Design the forearm of a robot with a hollow wrist. Take the roll axis as datum, x from the root face.

At x = 0 it bolts to a turning hub: pilot 62, twelve M6 on 80, and a cable way of 50 that must stay open. At x = 354 it meets the wrist's gear case, a box that lies beside the axis, from 26 to 117 off it and 126 high; four M6 and two 5 mm pins join them, the pins 19 off the axis and 28 above and below, in a lug that reaches from the box to 8 off the axis. Between the two, the cable bundle comes out and runs along the axis, and two motor cables must get from it into the box. A tunnel of 1.5 sheet covers the bundle from the neck to the case. Two M4 hold it to this piece at x = 134, 17.5 off the axis on the box's side, on faces 54 above and below.

The wrist centre is at x = 629. A payload of 20 kg hangs 200 beyond it, and wrist and drives add about 12 kg at x = 500. Fast moves double these loads. Stiffness counts for cutting accuracy. Output is 60 a year.

The load has to move from a ring round the axis to a box beside it, while the cables run on along the axis. I let the piece crank: a short neck with the 50 bore, then a hollow beam that swings out to the gear case's outline. The cables leave the bore where the neck ends, and bow away from the beam: at x = 134, where the tunnel's lug reaches to 8 off the axis, the bundle's middle lies 14 off it on the other side.

A sand casting in A356 gives this shape with two cores, one for the bore and one for the beam, drawn square to the crank's plane. At 60 a year it needs only a pattern and two core boxes.

The beam is 91 by 126 with walls of 6 to 7. The thinnest place is where the neck ends: there the crank is solid, about 109 by 49. It sees about 204 N m, or 408 in fast moves; with a section modulus of 109 × 49² / 6 = 43,600 mm³ that is some 10 MPa. So the section is chosen for stiffness and for castable walls, not strength.

The walls thicken at the seam for screws and pins, and notches give each screw head room. A window 80 by 44 lets the motor cables in.

The model, in CadQuery:

```python
"""Forearm. X is the roll axis, and the root face stands at x = 206: take off 206 for the brief's x. The box lies toward +Y, and Z is up."""

import math
import cadquery as cq

PITCH = {4: 0.7, 6: 1}  # ISO 261
CLEARANCE = {6: 6.6}  # ISO 273, medium
THIN = 1.52
DRAFT = 1.2
LEAD_IN = 0.5
MARK_D, MARK_DEEP = 3, 2  # zero marks: a gauge's two pins drop into a pair of them when the joint stands at 0
RECESS = 4
J4_INNER_CIRCLE, J4_INNER_SCREW, J4_INNER_COUNT = 80, 6, 12

J4_FRONT = 205
J4_BEARING_X = 163
J4_RING_T = 15
J4_RING_X = J4_BEARING_X - J4_RING_T
J4_SCREW_L, J4_GRIP = 65, J4_FRONT + 1 - J4_RING_X - 5
ARM_BORE = 50
HUB_PILOT = 62
ROOT_X = J4_FRONT + 1
NECK_END = 262
SEAM_X = 560
BEAM_IN, BEAM_OUT, BEAM_HALF, BEAM_R, BEAM_INNER_R = 26, 117, 63, 16, 6
TUNNEL_Y, TUNNEL_HALF, TUNNEL_CORNER, LUG_Y = -49, 54, 27, 9
CRANK = [(226, 8, 46, 42, 16), (250, 20, 62, 53, 26), (322, BEAM_IN, 110, 62, 32), (350, BEAM_IN, BEAM_OUT, BEAM_HALF, 28), (470, BEAM_IN, BEAM_OUT, BEAM_HALF, BEAM_R)]  # x, from y, to y, half height, corner
CRANK_ROOM = [(276, 35, 65, 45, 12), (326, 32, 103, 56, 28), (352, 32, 110, 57, 24), (470, 32, 110, 57, 16), (496, 33, 91, 53, 8)]
SEAM_T, NOTCH_L, ROOT_WINDOW, LUG_X = 14, 44, (400, 480, 22), 340
SEAM_SCREW = 6
SEAM_SCREWS = [(y, s * z) for y, z in ((17.5, 44), (105, 51)) for s in (-1, 1)]
SEAM_PINS = [(19, -28), (19, 28)]
TUNNEL_SCREW, TUNNEL_SCREW_L, TUNNEL_SCREW_Y = 4, 8, 17.5
PIN_D, PIN_L, SLIP = 5, 16, 0.03  # dowels are pressed into one piece, and slip into the other


def lean(height):
    return height * math.tan(math.radians(DRAFT))


def beam_section(x, y0, y1, half, corner, inner=BEAM_INNER_R):
    """Across the side beam at x, drafted from z = 0."""
    a, b, middle = y0 + lean(half), y1 - lean(half), (y0 + y1) / 2
    points = [(a, -half), (b, -half), (y1, 0), (b, half), (a, half), (y0, 0)]
    face = cq.Face.makeFromWires(cq.Wire.makePolygon([cq.Vector(*p, 0) for p in points], close=True))
    face = face.fillet2D(inner, [v for v in face.Vertices() if abs(v.Y) > 1 and v.X < middle])
    face = face.fillet2D(corner, [v for v in face.Vertices() if abs(v.Y) > 1 and v.X > middle])
    return face.outerWire().moved(cq.Plane((x, 0, 0), (0, 1, 0), (1, 0, 0)).location)


def beam(rows, end):
    """The side beam through those sections, and on to x = end."""
    sections = [beam_section(*row) for row in [*rows, (end, *rows[-1][1:])]]
    return cq.Workplane(obj=cq.Solid.makeLoft(sections, True))


def lug(x0, x1):
    """Carries the tunnel, and at the seam the inner screws."""
    y0, y1 = LUG_Y - 1, BEAM_IN + 4.5
    return (
        cq.Workplane("XY", origin=((x0 + x1) / 2, (y0 + y1) / 2, 0))
        .placeSketch(cq.Sketch().rect(x1 - x0, y1 - y0).vertices().fillet(3))
        .extrude(TUNNEL_HALF, taper=DRAFT)
        .mirror("XY", union=True)
    )


def sink(body, places, profile):
    """Cuts a round tool through corners (diameter, z) at each place."""
    tool = cq.Workplane("XZ").polyline([(d / 2, z) for d, z in profile]).close().revolve(360, (0, 0), (0, 1)).val()
    return body.cut(places.eachpoint(lambda loc: tool.moved(loc), True))


def thread_holes(body, places, size, depth):
    """Tapped holes, with the core drill's run-out and point."""
    pitch = PITCH[size]
    core, drilled = round(size - pitch + 0.01, 1), depth + 2 * pitch + 0.5
    return sink(body, places, [(0, 0), (size, 0), (size, -depth), (core, -depth), (core, -drilled), (0, -drilled - 0.3 * core)])


def pin_holes(body, places, d, depth):
    """Reamed blind holes, drilled deeper."""
    drill = round(d - 0.2, 1)
    return sink(body, places, [(0, 0), (d + 0.6, 0), (d, -0.3), (d, -depth), (drill, -depth), (drill, -depth - 1), (0, -depth - 1 - 0.3 * drill)])


def forearm_skin():
    """It is drawn from the sand along z."""
    y, half, corner = -TUNNEL_Y + THIN, TUNNEL_HALF + THIN, TUNNEL_CORNER
    upper = [(-y - 0.6, 0), (-y, half - corner), (corner - y, half), (y - corner, half), (y, half - corner), (y + 0.6, 0)]
    lower = [(u, -v) for u, v in upper[-2:0:-1]]
    neck = (
        cq.Workplane("YZ", origin=(ROOT_X, 0, 0))
        .polyline(upper + lower)
        .close()
        .extrude(NECK_END - ROOT_X + 5)
        .edges("|X")
        .filter(lambda e: abs(e.Center().z) > 1)
        .fillet(6)
    )
    # the neck's end is drafted both ways from the parting line
    roof = (
        cq.Workplane("XZ")
        .polyline([(NECK_END, 0), (NECK_END - lean(70), 70), (NECK_END + 40, 70), (NECK_END + 40, -70), (NECK_END - lean(70), -70)])
        .close()
        .extrude(70, both=True)
    )
    return (
        neck.cut(roof)
        .union(beam(CRANK, SEAM_X + 5))
        .union(lug(SEAM_X - SEAM_T - 3, SEAM_X + 9))
        .union(lug(LUG_X - 9, LUG_X + 9))
    )


def make_forearm():
    x0, x1, window_half = ROOT_WINDOW
    window = (
        cq.Workplane("XY")
        .box(x1 - x0, 14, 2 * window_half)
        .edges("|Y")
        .fillet(16)
        .translate(((x0 + x1) / 2, BEAM_IN - 2 + 7, 0))
    )  # the motors' cables go in here
    arm_bore = cq.Workplane("YZ", origin=(ROOT_X - 6, 0, 0)).circle(ARM_BORE / 2).extrude(NECK_END - ROOT_X + 8)
    forearm = forearm_skin().cut(beam(CRANK_ROOM, SEAM_X + 6)).cut(window).cut(arm_bore)

    root = cq.Plane((ROOT_X, 0, 0), (0, 1, 0), (-1, 0, 0))
    forearm = sink(
        forearm,
        cq.Workplane(root).pushPoints([(0, 0)]),
        [(0, 0), (HUB_PILOT + 2 * LEAD_IN, 0), (HUB_PILOT, -LEAD_IN), (HUB_PILOT, -RECESS), (0, -RECESS)],
    )
    forearm = thread_holes(
        forearm,
        cq.Workplane(root).polarArray(J4_INNER_CIRCLE / 2, 0, 360, J4_INNER_COUNT),
        J4_INNER_SCREW,
        math.ceil(J4_SCREW_L - J4_GRIP + 1.6 * PITCH[J4_INNER_SCREW]),
    )

    forearm = forearm.cut(cq.Workplane("XY").box(12, 260, 140, centered=(False, True, True)).translate((SEAM_X, 0, 0)))
    seat_x = SEAM_X - SEAM_T
    for y, z in SEAM_SCREWS:  # a notch for each head
        length = NOTCH_L if y > BEAM_IN else 12
        middle = y + 11.5 if y > BEAM_IN else y - 11.5
        notch = cq.Workplane("XY").box(length, 37, 30).edges("|Z").fillet(2.5)
        forearm = forearm.cut(notch.translate((seat_x - length / 2, middle, z + math.copysign(8, z))))
    forearm = forearm.cut(
        cq.Workplane("YZ", origin=(seat_x, 0, 0)).pushPoints(SEAM_SCREWS).circle(CLEARANCE[SEAM_SCREW] / 2).extrude(SEAM_T)
    )
    forearm = pin_holes(forearm, cq.Workplane("YZ", origin=(SEAM_X, 0, 0)).pushPoints(SEAM_PINS), PIN_D + SLIP, PIN_L / 2 + 0.5)

    forearm = sink(
        forearm,
        cq.Workplane("XZ", origin=(ROOT_X + 14, TUNNEL_Y - THIN - 0.6, 0)).pushPoints([(0, 0)]),
        [(0, 1), (MARK_D, 1), (MARK_D, -MARK_DEEP), (0, -MARK_DEEP - 0.3 * MARK_D)],
    )
    for s in (1, -1):
        face = cq.Plane((LUG_X, TUNNEL_SCREW_Y, s * TUNNEL_HALF), (1, 0, 0), (0, 0, s))
        forearm = thread_holes(
            forearm,
            cq.Workplane(face).pushPoints([(0, 0)]),
            TUNNEL_SCREW,
            math.ceil(TUNNEL_SCREW_L - THIN + 1.6 * PITCH[TUNNEL_SCREW]),
        )
    return forearm


result = make_forearm()
```
